A ducted underwater thruster needs a propeller that drives water out past its nut when it turns clockwise, seen from the nut. Distances run back from the nut's face.

- The duct's bore is 80 mm, straight from 3 to 19 mm back. A guard stands 9 mm ahead of the nut's face.
- The shaft's seat is 7 mm across and 21.5 mm long. The nut, 16 mm across, tightens on the shaft and only keeps the propeller on.
- A 2 mm cross pin, 16 mm long, drives it 18 mm back.
- 43 N of thrust at 4200 rpm from 0.4 N m, with 1.1 N m at the peak. It also runs in reverse.
- Fresh water with silt, to 100 m. 15 a year.

Forty-three newtons through the open ring between hub and duct need a jet of √(43 / (1000 x 0.0044)) = 3.1 m/s. At 70 turns a second a 60 mm pitch advances 4.2 m/s, which leaves a quarter for slip.

Three blades reach 78 mm across, 1 mm short of the duct all round. They are widest, 32 mm, at a radius of 28 mm and thin from 3 mm at the root to about 1.5 mm at the tip. Each carries about 14 N, which bends its root with some 7 MPa. PA12 stands that, and printing forms the twisted blades without a mould for 15 pieces a year.

The hub is a cone, 28 mm at the back and 24 mm at the nut, with a 7.2 mm bore. A slot in its rear face, 2.2 mm wide, drops over the pin. At peak torque the pin presses the plastic with about 11 MPa. The slot is 4.5 mm deep, which leaves the hub 0.5 mm of play between pin and nut. At 4 mm it would have none: a hub printed 0.2 mm too long would keep the nut from tightening on the shaft and load the pin instead.

The model, in CadQuery:

```python
"""Right propeller. z runs along the shaft toward the nut, whose face against the hub lies at z = -13."""

import math
import cadquery as cq

PROPELLER_D = 78
DRIVE_PIN_Z = -31
PROPELLER_SEAT_D = 7
PROPELLER_HUB_D, PROPELLER_Z, PROPELLER_PITCH, BLADES = 22, (-34, -13), 60, 3
BLADE = [(9, 20, 3), (18, 27, 2.6), (28, 32, 2), (35, 29, 1.7), (40, 20, 1.5)]  # radius, chord, thickness


def make_right_propeller():
    bottom, top = PROPELLER_Z
    middle = sum(PROPELLER_Z) / 2
    sections = [
        cq.Workplane("YZ", origin=(r, 0, middle))
        .slot2D(chord, thickness, math.degrees(math.atan(PROPELLER_PITCH / (2 * math.pi * r))))
        .val()
        for r, chord, thickness in BLADE
    ]
    envelope = (
        cq.Workplane("XY", origin=(0, 0, middle))
        .circle(PROPELLER_D / 2)
        .extrude(20, both=True)
        .rotate((0, 0, 0), (0, 0, 1), 180)
    )
    blade = cq.Workplane(obj=cq.Solid.makeLoft(sections)).intersect(envelope)

    propeller = (
        cq.Workplane("XZ")
        .polyline([(0, bottom), (PROPELLER_HUB_D / 2 + 3, bottom), (PROPELLER_HUB_D / 2 + 1, top), (0, top)])
        .close()
        .revolve(360, (0, 0), (0, 1))
        .rotate((0, 0, 0), (0, 0, 1), 60)
    )
    for i in range(BLADES):
        propeller = propeller.union(blade.rotate((0, 0, 0), (0, 0, 1), i * 360 / BLADES))

    base = cq.Workplane("XY", origin=(0, 0, bottom))
    propeller = propeller.cut(base.circle((PROPELLER_SEAT_D + 0.2) / 2).extrude(top - bottom))
    # slot for the drive pin, with 0.5 of end play so that the nut tightens on the shaft
    return propeller.cut(base.rect(17, 2.2).extrude(DRIVE_PIN_Z + 1.5 - bottom))


result = make_right_propeller()
```
